This spindle carries the glass code disc of an optical encoder at up to 3,500 rpm. It runs in two bearings of 6 mm bore whose inner rings, 7.9 mm outside, make with a spacer a stack 9.5 mm long; the outer rings, 12 mm across, stand still. The disc is 27 mm outside, 8 mm in the bore and 1 mm thick, and is nudged true under a camera before its glue cures. Light passes through it at 11.5 mm radius, in a beam under 5 mm wide, and a sensor stands 0.7 mm beyond its outer face. A magnet 4 mm across and 2 mm thick goes in the middle of that end. The other end takes a coupling hub with a fork 4.5 mm wide and 2.9 deep and an M2.5 screw, and the hub must seat on the last inner ring. Yearly need: 10,000.

Everything here is round about one axis, so it is turned from 303 stainless bar, which cuts cleanly and will not rust beside the optics. The journal is 5.98 mm, a slip fit that leaves a film for retaining compound and puts no force on the small rings.

A 7.6 mm shoulder, 0.5 mm high, touches only the inner ring and lifts the table clear of the outer one. The table is 14 mm across, which gives the glass a glued ring 3 mm wide and ends well inside the light beam. The head inside the disc is 7.9 mm, so the disc can shift 0.05 mm each way while it is centred. It ends flush with the glass, with the magnet sunk in it, so nothing reaches towards the sensor.

At the other end the stub stands 2.6 mm out of the bearings. Its flats, 4.38 mm apart, run 0.3 mm further in, so the hub's fork lands on the inner ring.

CAD program (CadQuery, mm):

```python
"""Encoder shaft."""

from math import radians, tan
import cadquery as cq

PITCH = {2: 0.4, 2.5: 0.45, 3: 0.5, 4: 0.7, 6: 1, 8: 1.25}
SMALL_BEARING = (6, 12, 4, 7.9)
SMALL_GAP = 1.5
GLUE = 0.05
STUB_D = 5.98
STUB_L = 2.6
STUB_TAP = 5
FORK_W = 4.5
FORK_PLAY = 0.12  # over both flats; the sunk screw centres each hub and clamps it, so this play is no backlash
OLDHAM_NECK_D = 7.6
GLASS_BORE = 8
GLASS_T = 1
TABLE_D = 14
TABLE_T = 1.3
TABLE_AT = 0.5
COUNTER = (4, 2)
SMALL_SPAN = 2 * SMALL_BEARING[2] + SMALL_GAP
GLASS_AT = TABLE_AT + TABLE_T


def drill_depth(size, depth):
    """To the full diameter of the drill under a blind thread."""
    return depth + 2 * PITCH[size]


def tapped(size, depth, face=0, way=-1):
    """A blind tapped hole, plain at its major diameter, and the drilled hole under it."""
    core, deep = (size - PITCH[size]) / 2, drill_depth(size, depth)
    profile = [(0, 0), (size / 2, 0), (size / 2, depth), (core, depth), (core, deep), (0, deep + core * tan(radians(20)))]
    return (
        cq.Workplane("XZ")
        .polyline([(r, face + way * z) for r, z in profile])
        .close()
        .revolve(360, (0, 0, 0), (0, 1, 0))
    )


STUB_FLAT = (FORK_W - FORK_PLAY) / 2


def stub_flats(start, end):
    """What is milled off both sides of a shaft's end, for the fork of a coupling hub."""
    return (
        cq.Workplane("XY", origin=(0, 0, start))
        .pushPoints([(way * (STUB_FLAT + STUB_D / 2), 0) for way in (-1, 1)])
        .rect(STUB_D, STUB_D)
        .extrude(end - start)
    )


FORK_DEPTH = STUB_L + 0.3
SPINDLE_END = -SMALL_SPAN - STUB_L
SPINDLE = [(STUB_D / 2 - 0.3, SPINDLE_END), (STUB_D / 2, SPINDLE_END + 0.3), (STUB_D / 2, 0), (OLDHAM_NECK_D / 2, 0), (OLDHAM_NECK_D / 2, TABLE_AT), (TABLE_D / 2, TABLE_AT)]
SPINDLE_HEAD = [(GLASS_BORE / 2 - GLUE - 0.3, GLASS_AT + GLASS_T), (GLASS_BORE / 2 - GLUE, GLASS_AT + GLASS_T - 0.3), (GLASS_BORE / 2 - GLUE, GLASS_AT), (TABLE_D / 2, GLASS_AT)]

shaft = (
    cq.Workplane("XZ")
    .polyline([(0, SPINDLE_END), *SPINDLE, *SPINDLE_HEAD[::-1], (0, GLASS_AT + GLASS_T)])
    .close()
    .revolve(360, (0, 0, 0), (0, 1, 0))
    .faces(">Z")
    .workplane(origin=(0, 0, 0))
    .hole(COUNTER[0] + 2 * GLUE, COUNTER[1])
    .cut(stub_flats(SPINDLE_END, SPINDLE_END + FORK_DEPTH))
    .cut(tapped(2.5, STUB_TAP, SPINDLE_END, 1))
)

result = shaft
```
